Needed 100,000 times a year, this piece closes a small servo's gear room and hangs the servo on its mounting plate; heights are from its lower seam, y from the output axis. It stands on a case 11.8 x 21.3 mm in plan, centred at y -4.75, with four locating lips 1.2 mm high whose outer faces lie at x ±5.07, y 2.75 and -12.25; 1 mm thread-forming screws rise 3.3 mm at x ±4.55, y 4.55 and -14.05, and M2 mounting screws stand 27.3 mm apart about the plan's centre. Inside, a 4.52 mm radius output wheel ends at 6.05, its 4.2 mm journal leaves upward below an arm at 8.9, its 32.7 degree lug (radius 3.1 to 4.7, top 6.75) must stop 95 degrees either way of +y under 0.09 N m, and a 1 mm pin at y -5.6, carrying a gear of 4.4 mm radius up to 1.7 and 1.8 up to 6.05, ends at 7.05.

The tall output wheel needs height only around its own axis, so a round tower rises to 7.7 mm while the rest of the roof stays at 4.7. A smaller lobe covers the pin. Moulded nylon fills the 0.8 mm walls, and one core forms the gear room, bearing and pin socket together, which holds their centres. The piece is conditioned so that its bores are right in room air.

The journal runs in a 4.26 mm bore, in a boss 1.5 mm long. The pin's blind socket is 1.01 mm across and leaves 0.15 mm above the pin, under a 0.5 mm roof. Two ribs beside the bearing catch the lug over 1.6 x 0.5 mm: 23 N gives 29 MPa.

Tabs 1.6 mm thick lie flush with the seam, with 2.2 mm holes for the M2 screws. The case screws form their own thread in 0.8 mm blind pilots, so no inserts are needed.

CAD program (FreeCAD, mm):

```python
"""Top cover. Gear cover with tower, lobe and mounting tabs; z = 0 is the case's upper seam, which is this piece's lower one."""

import FreeCAD as App
import Part
from FreeCAD import Vector
from math import atan2, cos, degrees, radians, sin, sqrt, tan

CASE_L, CASE_W, CASE_H = 21.5, 12, 20
CAP_H, MIDDLE_H, COVER_H = 3, 9.3, 4.7
END_Y = 6                                   # output axis to the nearer end wall
CASE_Y = END_Y - CASE_L / 2
SEAM_Z = CAP_H + MIDDLE_H                   # upper seam
CORNER_R, EDGE_R, SEAM_BREAK = 0.8, 0.3, 0.08
DRAFT, RIB_DRAFT = 0.5, 1
NARROWING = MIDDLE_H * tan(radians(DRAFT))  # a side, from the lower seam to the upper
WALL = 0.8
INNER_R = 0.25
LIP_PLAY = 0.05
LEAD_IN, BREAK = 0.3, 0.15                  # where one piece enters another, and on other edges
TOWER_R, LOBE_R = 5.85, 3
TOWER_H = CASE_H - SEAM_Z                   # above the upper seam
TAB_W, TAB_L, TAB_T, TAB_R, TAB_EDGE_R, TAB_BLEND = 9.6, 4.7, 1.6, 0.8, 0.2, 0.3
TAB_HOLE_D, TAB_HOLE_PITCH = 2.2, 27.3      # M2 mounting screws
SEAT_DEPTH = 0.6
SCREW_INSET = 1.45
BOSS_R = 1.35
SCREW_L = 15
SCREW_CLEAR_D, SCREW_PILOT_D, SCREW_ROOM = 1.15, 0.8, 0.5
SCREW_XY = [(sx * (CASE_W / 2 - SCREW_INSET), CASE_Y + sy * (CASE_L / 2 - SCREW_INSET)) for sx, sy in ((1, 1), (-1, 1), (-1, -1), (1, -1))]
DECK_TOP = 9.5
PAD_H = 0.2
PIN_Y = -5.6                                # the gear pin stands under the lobe
TEETH = [(9, 48), (10, 44), (9, 27), (7, 22)]  # pinion and wheel, from the motor on
WHEEL_T = [0.6, 1.1, 1.9, 4]                # face widths
WHEEL_GAP, END_FLOAT = 0.35, 0.15           # between two wheels, and over the hubs of the second and third gears
WHEEL_Z = [DECK_TOP + PAD_H + sum(WHEEL_T[:k]) + k * WHEEL_GAP for k in range(4)]
WHEELS_TOP = WHEEL_Z[3] + WHEEL_T[3]
PIN_L = 12
PIN_Z = 7.35
SOCKET_D, SOCKET_ROOM, SOCKET_BOSS_D = 1.01, 0.15, 2.3  # the pin's seat in the cover
TRAVEL = 190
JOURNAL_D = 4.2
JOURNAL_PLAY = 0.06
LUG_ANGLE = 2 * 360 / TEETH[3][1]
STOP_ANGLE = 25
UP, DOWN = Vector(0, 0, 1), Vector(0, 0, -1)


def arc(x, y, z, radius, start, end):
    """Start, middle and end of an arc round (x, y)."""
    return [Vector(x + radius * cos(radians(a)), y + radius * sin(radians(a)), z) for a in (start, (start + end) / 2, end)]


def closed_wire(pieces):
    """Single corner points and three-point arcs, joined by lines."""
    edges = []
    for piece, following in zip(pieces, pieces[1:] + pieces[:1]):
        if len(piece) == 3:
            edges.append(Part.Arc(*piece).toShape())
        if piece[-1].distanceToPoint(following[0]) > 1e-6:
            edges.append(Part.LineSegment(piece[-1], following[0]).toShape())
    return Part.Wire(edges)


def rounded_rectangle(width, length, radius, z):
    """A rounded rectangle about the middle of the case."""
    x, y = width / 2 - radius, length / 2 - radius
    return closed_wire([
        arc(x, CASE_Y + y, z, radius, 0, 90),
        arc(-x, CASE_Y + y, z, radius, 90, 180),
        arc(-x, CASE_Y - y, z, radius, 180, 270),
        arc(x, CASE_Y - y, z, radius, 270, 360),
    ])


def outline(inset, z):
    """The case's plan, inset from its nominal size."""
    return rounded_rectangle(CASE_W - 2 * inset, CASE_L - 2 * inset, max(CORNER_R - inset, EDGE_R), z)


def room(inset, boss_r, z):
    """The plan of the room inside the walls and the screw bosses."""
    pieces = []
    for k, (x, y) in enumerate(SCREW_XY):
        sx, sy = (1 if x > 0 else -1), (1 if y > CASE_Y else -1)
        side = [Vector(sx * (CASE_W / 2 - inset), y - sy * boss_r, z)]
        end = [Vector(x - sx * boss_r, CASE_Y + sy * (CASE_L / 2 - inset), z)]
        boss = arc(x, y, z, boss_r, 270 + 90 * k, 180 + 90 * k)
        pieces += [side, boss, end] if k % 2 == 0 else [end, boss, side]
    return closed_wire(pieces)


def tower_plan(inset, z):
    """Tower and lobe, with the corners between them rounded."""
    y = ((LOBE_R + EDGE_R) ** 2 - (TOWER_R + EDGE_R) ** 2 - PIN_Y ** 2) / (-2 * PIN_Y)
    x = sqrt((TOWER_R + EDGE_R) ** 2 - y ** 2)
    turn, tilt = degrees(atan2(-y, x)), degrees(atan2(y - PIN_Y, x))
    return closed_wire([
        arc(0, 0, z, TOWER_R - inset, -turn, 180 + turn),
        arc(-x, y, z, EDGE_R + inset, turn, -tilt),
        arc(0, PIN_Y, z, LOBE_R - inset, 180 - tilt, 360 + tilt),
        arc(x, y, z, EDGE_R + inset, 180 + tilt, 180 - turn),
    ])


def sector(radii, middle, angle, z):
    """Part of a ring round the output axis."""
    inner, outer = radii
    start, end = middle - angle / 2, middle + angle / 2
    return Part.Face(closed_wire([arc(0, 0, z, outer, start, end), arc(0, 0, z, inner, end, start)]))


def edges_at(part, z):
    return [e for e in part.Edges if all(abs(p.z - z) < 1e-3 for p in [e.CenterOfMass] + [v.Point for v in e.Vertexes])]


def joint_edges(part, *pieces):
    """The edges along which the pieces of a part meet."""
    return [e for e in part.Edges if all(v.distToShape(p)[0] < 1e-3 for v in e.Vertexes for p in pieces)]


def countersunk_hole(radius, sink_r, depth, position, direction, angle=82):
    sink = Part.makeCone(sink_r, radius, (sink_r - radius) / tan(radians(angle / 2)), position, direction)
    return Part.makeCylinder(radius, depth, position, direction).fuse(sink)


ceiling, tower_ceiling, foot = COVER_H - WALL, TOWER_H - WALL, COVER_H - 2 * EDGE_R
body = Part.makeLoft([outline(NARROWING, 0), outline(NARROWING + COVER_H * tan(radians(DRAFT)), COVER_H)], True, True)
body = body.makeFillet(EDGE_R, edges_at(body, COVER_H))

# Mounting tabs, blended into the end walls
taper = TAB_T * tan(radians(RIB_DRAFT))
tabs = Part.makeLoft([
    rounded_rectangle(TAB_W, CASE_L + 2 * TAB_L, TAB_R, 0),
    rounded_rectangle(TAB_W - 2 * taper, CASE_L + 2 * TAB_L - 2 * taper, TAB_R - taper, TAB_T),
], True, True)
tabs = tabs.makeFillet(TAB_EDGE_R, edges_at(tabs, TAB_T))
cover = body.fuse(tabs).removeSplitter()
cover = cover.makeFillet(TAB_BLEND, [e for e in joint_edges(cover, body, tabs) if e.CenterOfMass.z > TAB_T / 4])
cover = cover.makeChamfer(SEAM_BREAK, edges_at(cover, 0))
for side in (-1, 1):
    position = Vector(0, CASE_Y + side * TAB_HOLE_PITCH / 2, TAB_T)
    cover = cover.cut(countersunk_hole(TAB_HOLE_D / 2, TAB_HOLE_D / 2 + BREAK, TAB_T, position, DOWN))

# Tower and lobe
tower = Part.makeLoft([tower_plan(0, foot), tower_plan((TOWER_H - foot) * tan(radians(RIB_DRAFT)), TOWER_H)], True, True)
base = cover
cover = base.fuse(tower)
cover = cover.makeFillet(EDGE_R, joint_edges(cover, base, tower))
cover = cover.makeFillet(EDGE_R, edges_at(cover, TOWER_H))

# Gear room
taper = ceiling * tan(radians(DRAFT))
gear_room = Part.makeLoft([room(NARROWING + WALL, BOSS_R, 0), room(NARROWING + WALL + taper, BOSS_R + taper, ceiling)], True, True)
gear_room = gear_room.makeFillet(INNER_R, edges_at(gear_room, ceiling))
cover = cover.cut(gear_room)
depth = TOWER_H - foot
tower_room = Part.makeCone(TOWER_R - WALL, TOWER_R - WALL - depth * tan(radians(RIB_DRAFT)), depth, Vector(0, 0, foot - WALL))
tower_room = tower_room.makeFillet(INNER_R, edges_at(tower_room, tower_ceiling))
cover = cover.cut(tower_room)
depth = tower_ceiling - ceiling
cover = cover.cut(Part.makeCone(LOBE_R - WALL, LOBE_R - WALL - depth * tan(radians(RIB_DRAFT)), depth, Vector(0, PIN_Y, ceiling)))

# Output bearing, pin socket and the two travel stops
thrust, bore_r = WHEELS_TOP + END_FLOAT - SEAM_Z, (JOURNAL_D + JOURNAL_PLAY) / 2
root = tower_ceiling + WALL / 2             # they run into the roof
socket = Part.makeCylinder(SOCKET_BOSS_D / 2, root - thrust, Vector(0, PIN_Y, thrust))
socket = socket.makeChamfer(BREAK, edges_at(socket, thrust))
cover = cover.fuse(socket)
cover = cover.fuse(Part.makeCylinder(bore_r + WALL, root - thrust, Vector(0, 0, thrust)))
for side in (-1, 1):
    middle = 90 + side * (TRAVEL + LUG_ANGLE + STOP_ANGLE) / 2
    stop = sector((bore_r + WALL / 2, TOWER_R - WALL / 2), middle, STOP_ANGLE, thrust + LIP_PLAY)
    cover = cover.fuse(stop.extrude(Vector(0, 0, root - thrust - LIP_PLAY)))
cover = cover.removeSplitter()
cover = cover.cut(countersunk_hole(bore_r, bore_r + LEAD_IN, TOWER_H - thrust, Vector(0, 0, thrust), UP))
cover = cover.cut(countersunk_hole(SOCKET_D / 2, SOCKET_D / 2 + LEAD_IN, PIN_Z + PIN_L + SOCKET_ROOM - SEAM_Z - thrust, Vector(0, PIN_Y, thrust), UP, 110))

# Pilot holes for the case screws
for x, y in SCREW_XY:
    cover = cover.cut(countersunk_hole(SCREW_PILOT_D / 2, SCREW_CLEAR_D / 2, SEAT_DEPTH + SCREW_L + SCREW_ROOM - SEAM_Z, Vector(x, y, 0), UP))

result = cover
Part.show(result)
```
